Inside a two-stage planetary gear, this part gathers the torque of the first stage's four planets and hands it to the second stage's sun.
- Four planet pins, 2.99 mm in diameter, stand 13.2 mm from the axis, 90° apart, and project to the rear only. Each pushes sideways with 148 N at peak, 2.5 mm behind the part's rear face.
- The sun ends in a hexagon 10.03 mm across flats and 3 mm long. It takes 7.8 N m.
- The part has no bearing of its own. Together with the sun it floats between two thrust washers that stand 3.2 mm apart.
- It turns inside a recess of 32.6 mm, at 670 rpm, in grease.
- Yearly need: 600.

A plain disc does this job. The washers leave 3.2 mm, so it is 3 mm thick with 0.1 mm of play on each side. It is 32 mm across, which clears the recess by 0.3 mm all round and leaves 1.3 mm of metal outside each pin hole.

The pins hang from one side, so their holes have to hold them square. I ream them to 2.97 mm for a 0.02 mm press, with a lead-in at the rear, where the pins enter. In 42CrMo4 that grip lasts under 148 N a pin, reversing whenever the joint does.

A hexagonal hole, 10 mm across flats, takes the sun with a 0.03 mm press. It carries 7.8 N m without a key, in only 3 mm of length. The disc is parted from bar with a stub to hold it by, the pin holes are reamed, and the hexagon is broached.

The part in FreeCAD (millimetres):

```python
"""First carrier."""

import math
import FreeCAD as App
import Part
from FreeCAD import Vector

PRESS = 0.02
BEARING_SLIP = 0.01
EDGE = 0.3
PLANET_BEARING = (3, 7, 2)  # 618/3, two in each input planet: 40 N on each at rated torque, 7000 hours
MODULE = 0.6
SUN_TEETH, PLANET_TEETH, PLANETS = 23, 21, 4
ORBIT_R = MODULE * (SUN_TEETH + PLANET_TEETH) / 2
CARRIER_D, CARRIER_T, HEX_AF = 32, 3, 10
INPUT_PIN_D = PLANET_BEARING[0] - BEARING_SLIP


def hexagon(across_flats):
    """A hexagonal face on the XY plane, with a corner on +x."""
    r = across_flats / 2 / math.cos(math.pi / 6)
    points = [Vector(r * math.cos(k * math.pi / 3), r * math.sin(k * math.pi / 3), 0) for k in range(6)]
    return Part.Face(Part.makePolygon(points + points[:1]))


def countersunk_hole(radius, sink_radius, depth, position):
    """The cutter for a hole going up from position, with a 90 degree countersink at its foot."""
    hole = Part.makeCylinder(radius, depth, position)
    sink = Part.makeCone(sink_radius, 0, sink_radius, position)
    return hole.fuse(sink)


carrier = Part.makeCylinder(CARRIER_D / 2, CARRIER_T)
rims = [e for e in carrier.Edges if isinstance(e.Curve, Part.Circle)]
carrier = carrier.makeChamfer(EDGE, rims)
carrier = carrier.cut(hexagon(HEX_AF).extrude(Vector(0, 0, CARRIER_T)))

for k in range(PLANETS):
    angle = 2 * math.pi * k / PLANETS
    position = Vector(ORBIT_R * math.cos(angle), ORBIT_R * math.sin(angle), 0)
    carrier = carrier.cut(
        countersunk_hole((INPUT_PIN_D - PRESS) / 2, PLANET_BEARING[0] / 2 + EDGE, CARRIER_T, position)
    )

result = carrier.removeSplitter()
Part.show(result)
```
